In an air gripper this piece turns a piston's 9 mm stroke into the opening and closing of two jaws, pushed with 770 N and pulled with 707 N; 600 are needed a year. Take its lower end as datum, jaws closed: each jaw has a slanted T-slot, 42° from the piston's axis, whose inner flank crosses the datum 0.58 mm from that axis, with lips 3.88 mm thick, a throat of 5.2 mm between them, and a slot 10.9 mm wide and 7.84 mm deep from the flank. Above, it has room up to 13.5 mm, then passes a sealed 10 mm hole 5 mm long, and ends at 29.5 mm in a 10 mm piston seat, where an M6 screw enters it by 8.5 mm; all contacts are greased and slide for a million cycles.

Sliding under load for a million cycles asks for a hard surface, so the piece is O1 tool steel, hardened, ground and nickel-plated. It is milled from flat bar, and its rod is turned on the same blank.

The V-shaped middle pushes the jaws apart. Beyond a 4 mm groove in each side, a 3.5 mm wing along each slope pulls them together. The grooves leave 0.12 mm of play on the lips before plating. The width of 10.5 mm clears the slot by 0.2 mm a side.

The web between the grooves is 4 mm wide. A pull of 707 N puts 354/sin 42° = 529 N on each wing, or 10 MPa over 4 x 12.9 mm.

The head is 13 mm high, 0.5 mm under its ceiling. The rod is 9.91 mm, with a relief for the grinding wheel at its foot, a 30° lead-in for the seal and an M6 thread 10.2 mm deep.

CAD program (CadQuery, mm):

```python
"""Wedge hook."""

from math import cos, radians, sin, tan
import cadquery as cq

TAP_DRILL = {3: 2.5, 4: 3.3, 5: 4.2, 6: 5.0}
DRILL_POINT = 140
EDGE = 0.3
FINE_EDGE = 0.2
STROKE = 9
FLOOR_Z = 29
ROD_D = 10
LEAD_ANGLE = 30
LEAD_L = EDGE / tan(radians(LEAD_ANGLE))
ROD_PLAY = 0.09
ROD_SEAT = 2
PISTON_Z = FLOOR_Z + STROKE
WEDGE_ANGLE = 42  # from the piston's axis
WEDGE_W, WEDGE_H, WEDGE_Z, TIP_X = 10.5, 13, 10.5, 0.5
WEB_W, HOOK_T, WING_T, ROOT_R = 4, 4, 3.5, 0.5
RELIEF_D, RELIEF_W = 9.4, 1.5
ROD_THREAD, ROD_DRILL = 10.2, 12
ROD_TOP = PISTON_Z + ROD_SEAT - WEDGE_Z
SIN, COS = sin(radians(WEDGE_ANGLE)), cos(radians(WEDGE_ANGLE))
LAND, WING_LEAD = 1, 0.8
SLOPE_L = WEDGE_H / COS - LAND
SIDES = (1, -1)


def point_of(d):
    """Height of a drill's point."""
    return d / 2 / tan(radians(DRILL_POINT / 2))


def turned(outline, z=0):
    """A solid of revolution about z from (radius, z) corners."""
    return cq.Workplane("XZ", origin=(0, 0, z)).polyline(outline).close().revolve(360, (0, 0, 0), (0, 1, 0))


def drill(z, *steps, edge=EDGE):
    """The cutter for a stepped hole down from z with a chamfered mouth; steps are (diameter, depth), widest first."""
    outline, top = [(0, 0), (steps[0][0] / 2 + edge, 0)], edge
    for d, depth in steps:
        outline += [(d / 2, -top), (d / 2, -depth)]
        top = depth
    return turned(outline + [(0, -top - point_of(d))], z)


def slope_plane(at, side=1):
    """Square to a wing: x across the wedge, y from the V's flank out through the wing, z up the slope."""
    return cq.Plane(origin=at, xDir=(0, -side, 0), normal=(side * SIN, 0, COS))


def on_slope(along, out):
    """(x, z) on the wedge, so far up its right flank and so far out from it."""
    return TIP_X + along * SIN + out * COS, along * COS - out * SIN


def wedge_outline():
    """The right half of the wedge seen from the front, as (x, z) corners from below."""
    reach = HOOK_T + WING_T
    return [
        (TIP_X + reach / COS, 0),
        on_slope(SLOPE_L - WING_LEAD, reach),
        on_slope(SLOPE_L, reach - WING_LEAD),
        on_slope(SLOPE_L, -LAND * COS / SIN),
    ]


half, r = wedge_outline(), (ROD_D - ROD_PLAY) / 2
wedge = (
    cq.Workplane("XZ")
    .polyline(half + [(-x, z) for x, z in reversed(half)])
    .close()
    .extrude(WEDGE_W / 2, both=True)
)

# Four grooves leave a T-shaped wing on each slope
groove = cq.Sketch().rect(WEDGE_W - WEB_W, HOOK_T).vertices().fillet(ROOT_R)
for i in SIDES:
    for j in SIDES:
        wedge = wedge.cut(
            cq.Workplane(slope_plane((i * TIP_X, 0, 0), i))
            .placeSketch(groove.moved(cq.Location(cq.Vector(j * WEDGE_W / 2, HOOK_T / 2, 0))))
            .extrude(SLOPE_L + LAND)
        )

# Rod with a grinding relief and a lead-in for its seal
rod = turned([
    (0, WEDGE_H), (RELIEF_D / 2, WEDGE_H), (RELIEF_D / 2, WEDGE_H + RELIEF_W), (r, WEDGE_H + RELIEF_W),
    (r, ROD_TOP - LEAD_L), (r - EDGE, ROD_TOP), (0, ROD_TOP),
])
wedge = wedge.union(rod).cut(drill(ROD_TOP, (6, ROD_THREAD), (TAP_DRILL[6], ROD_DRILL), edge=FINE_EDGE))

result = wedge
```
